Right half of the streamlined shell round a robot fish's flooded tail. Datum: front hinge axis at mid-height, x aft, z up, mm.
- Left half: meets it on the centre plane, from x −24 to 129. The outline is 112 deep near x 2 and 68 at the rear. Its two 3 mm pegs stand out 3 mm at x 60, z 39 and −44.
- Frame: side face at y 11, M3 threads at x 30, z −30 and x 63, z −14.
- Plugs and cable joint reach y 27 at x 28, y 26 at x 63 and y 22 at x 92.
- Front hinge fork: 70 high, comes in from ahead. Rear fork: 58 high, turns about x 106 and leaves aft. Both swing ±42°.
- A 5 mm cable enters on the centre plane from above at x 21.
- The shell must fill and drain quickly and trap no air, which would upset the buoyancy.
- Ten a year.

The shell carries only water flow, so it can be thin, but it curves both ways and needs bosses inside. PA12 printed from powder gives that without a mould. The wall is 2.5 mm and the half-width grows to 42 mm near the front hinge, which clears the plugs.

Two bosses reach in to the frame's side face. Screw heads sink into them and clamp 3 mm of nylon, so nothing stands out in the flow.

The lower peg enters a round hole of 3.3 mm and locates the halves. The upper one enters a slot, 3.3 × 4.5 mm, because the pegs' distance of 83 mm scatters in printing.

At the front a window 74 mm high clears the 70 mm fork. The rear opening is 60 mm high for the 58 mm one. Water enters through both.

Half of the cable's hole lies on the seam, with a drain hole straight below it. Half of a 5 mm vent sits at x 2, the crown of the shell, where the last air collects.

CAD program (CadQuery, mm):

```python
"""Right fairing."""

import math
import cadquery as cq

X, Z = cq.Vector(1, 0, 0), cq.Vector(0, 0, 1)
PRINT_PLAY = 0.3  # round a piece that drops into a printed recess
GLUE_GAP = 0.2
PRINTED_CLEAR = 3.6  # for M3 in sintered pieces, ISO 273 coarse
HEAD_ROOM = 6.4  # counterbore for an M3 head
HULL_R = 79
PEG_D = 3
PEG_L = 3
TAIL_CABLE_D = 5
FAIRING_ROWS = [(-24, 19, -43, 43), (-18, 30, -50, 50), (-10, 38, -54, 54), (2, 42, -57, 55), (30, 40, -56, 51), (70, 34, -52, 45), (106, 26, -43, 38), (120, 21, -38, 35), (129, 17, -35, 33)]
FAIRING_WALL, FAIRING_SEAM, FAIRING_WINDOW, FAIRING_NOTCH, FAIRING_BOSS, FAIRING_FLOOR = 2.5, 0.1, (-2, 37), (114, 30, 100, 25), 10, 3
FAIRING_CABLE_X, FAIRING_PEGS, FAIRING_SCREWS = 21, [(60, 39), (60, -44)], [(30, -30), (63, -14)]
FAIRING_VENT_D, FAIRING_VENT_X = 5, 2  # the air leaves the flooded tail at its crown
FAIRING_PEG_HOLE, FAIRING_PEG_SLOT = PEG_D + PRINT_PLAY, 4.5  # the lower peg locates the halves; the upper one lies in a slot, which takes up the scatter of their distance
FRAME_W = 22


def smooth(rows, count):
    """Rows at even steps, on curves that pass through the given ones and never overshoot them."""
    steps = [math.hypot(b[0] - a[0], max(abs(v - u) for u, v in zip(a[1:], b[1:]))) for a, b in zip(rows, rows[1:])]
    rates = [[(v - u) / h for u, v in zip(a, b)] for a, b, h in zip(rows, rows[1:], steps)]
    slopes = [rates[0], *([2 * p * q / (p + q) if p * q > 0 else 0 for p, q in zip(a, b)] for a, b in zip(rates, rates[1:])), rates[-1]]
    out = []
    for i in range(count):
        s, k = i * sum(steps) / (count - 1), 0
        while k < len(steps) - 1 and s > steps[k]:
            s, k = s - steps[k], k + 1
        t, h = s / steps[k], steps[k]
        out.append([(1 + 2 * t) * (1 - t) ** 2 * a + t * (1 - t) ** 2 * h * p + t * t * (3 - 2 * t) * b + t * t * (t - 1) * h * q
                    for a, b, p, q in zip(rows[k], rows[k + 1], slopes[k], slopes[k + 1])])
    return out


def ovals(rows, wall=0, count=16):
    """Upright ellipses across x through rows (station, half width, belly, back), or those one wall inside them."""
    rows, wires = smooth(rows, count), []
    for k, (x, half, low, high) in enumerate(rows):
        a, b = rows[max(k - 1, 0)], rows[min(k + 1, count - 1)]
        inset = [wall * math.hypot(1, (b[i] - a[i]) / (b[0] - a[0])) for i in (1, 2, 3)]
        half, low, high = half - inset[0], low + inset[1], high - inset[2]
        center = cq.Vector(x, 0, (low + high) / 2)
        wires.append(cq.Wire.makeEllipse(max((high - low) / 2, half + 0.001), half, center, X, -Z))
    return wires


def across(y):
    """The upright plane at y; a negative extrusion leads outwards."""
    return cq.Workplane("XZ", origin=(0, y, 0))


front, rear = FAIRING_ROWS[0][0] + FAIRING_WALL, FAIRING_ROWS[-1][0] - 1
room = (
    cq.Workplane(obj=cq.Solid.makeLoft(ovals(FAIRING_ROWS, FAIRING_WALL, 14)))
    .intersect(cq.Workplane("YZ", origin=(front, 0, 0)).rect(2 * HULL_R, 2 * HULL_R).extrude(rear - front))
    .cut(across(FRAME_W / 2).pushPoints(FAIRING_SCREWS).circle(FAIRING_BOSS / 2).extrude(-HULL_R))
)
for x, z in FAIRING_PEGS:
    room = room.cut(cq.Workplane(origin=(x, 0, z * 1.15)).box(FAIRING_BOSS, FAIRING_BOSS + 2, 2 * FAIRING_BOSS))
# a collar guides the cable, whose pull its Y joint takes
room = room.cut(
    cq.Workplane(origin=(FAIRING_CABLE_X, 0, FAIRING_ROWS[4][3] - 6)).circle(FAIRING_BOSS / 2 + 1).extrude(2 * FAIRING_BOSS)
)

half = (
    cq.Workplane(obj=cq.Solid.makeLoft(ovals(FAIRING_ROWS, 0, 14)))
    .cut(room)
    .intersect(across(FAIRING_SEAM).rect(4 * HULL_R, 4 * HULL_R).extrude(-HULL_R))
)

# the forks swing in these
(x, z), (web, high, arm, low) = FAIRING_WINDOW, FAIRING_NOTCH
window = (
    across(0).moveTo(x - HULL_R / 2, 0).rect(HULL_R, 2 * z).extrude(HULL_R, both=True)
    .edges("|Y and >X").fillet(3)
)
gap = [(web, low), (arm, low), (arm, high), (web + HULL_R, high)]
notch = (
    across(0).polyline(gap + [(a, -b) for a, b in gap[::-1]]).close().extrude(HULL_R, both=True)
    .edges("|Y and (not >X)").fillet(2)
)
half = half.cut(window).cut(notch)

half = (
    half
    .cut(cq.Workplane().moveTo(FAIRING_CABLE_X, 0).circle((TAIL_CABLE_D + GLUE_GAP) / 2).extrude(HULL_R, both=True))  # cable above, drain below
    .cut(cq.Workplane().moveTo(FAIRING_VENT_X, 0).circle(FAIRING_VENT_D / 2).extrude(HULL_R))
    .cut(across(0).pushPoints(FAIRING_SCREWS).circle(PRINTED_CLEAR / 2).extrude(-HULL_R))
    .cut(across(FRAME_W / 2 + FAIRING_FLOOR).pushPoints(FAIRING_SCREWS).circle(HEAD_ROOM / 2).extrude(-HULL_R))
    .cut(across(0).pushPoints(FAIRING_PEGS[:1]).slot2D(FAIRING_PEG_SLOT, FAIRING_PEG_HOLE, 90).extrude(-(PEG_L + 1)))
    .cut(across(0).pushPoints(FAIRING_PEGS[1:]).circle(FAIRING_PEG_HOLE / 2).extrude(-(PEG_L + 1)))
)

result = half
```
